- Links two cranks of a mower's deck lift so that front and rear rise together.
- The crank pins are 379 mm apart, and the link stays parallel to the line between the crank pivots.
- At each pin sits a bought eye with a female M10 thread, 20 mm deep. Its open end is 43 mm from the pin's centre.
- The length must be adjustable by a few millimetres to level the deck, then locked.
- Pull: up to 7,600 N, if one rear corner of the deck jams while both push rods lift at their limit. Push: about 1,000 N when one rear corner rides over a hump.
- Wet clippings and dust.
- 600 pieces a year.

The eyes set the thread, so the simplest link is 10 mm rod threaded M10 at both ends. I check whether mild steel will do. In the thread, 7,600 N over 58 mm² is 131 MPa, a little over half the yield, so S235 holds. In compression a 10 mm rod pinned over 379 mm buckles at π² × 210,000 × 491/379² = 7 kN, against 1 kN.

The length follows from the engagement. I want 15 mm of thread in each eye, one and a half diameters, with 5 mm of the hole left for adjusting. That gives 379 - 2 × (43 - 15) = 323 mm.

The rod is sawn to length and threaded, with a 1 mm chamfer at each end to start the eye and its lock nut. Zinc plating suits the wet and keeps the threads clean, where paint would clog them.

The model, in FreeCAD:

```python
"""Tie rod. M10 at both ends."""

import FreeCAD as App
import Part
from FreeCAD import Vector

FRONT_PIVOT, REAR_PIVOT = (362, 368), (-17, 368)
ROD_END_L = 43
ROD_END_THREAD = 15

PIVOT_SPAN = FRONT_PIVOT[0] - REAR_PIVOT[0]
TIE_ROD_L = PIVOT_SPAN - 2 * (ROD_END_L - ROD_END_THREAD)

rod = Part.makeCylinder(10 / 2, TIE_ROD_L)
rod = rod.makeChamfer(1, [e for e in rod.Edges if isinstance(e.Curve, Part.Circle)])

result = rod
Part.show(result)
```
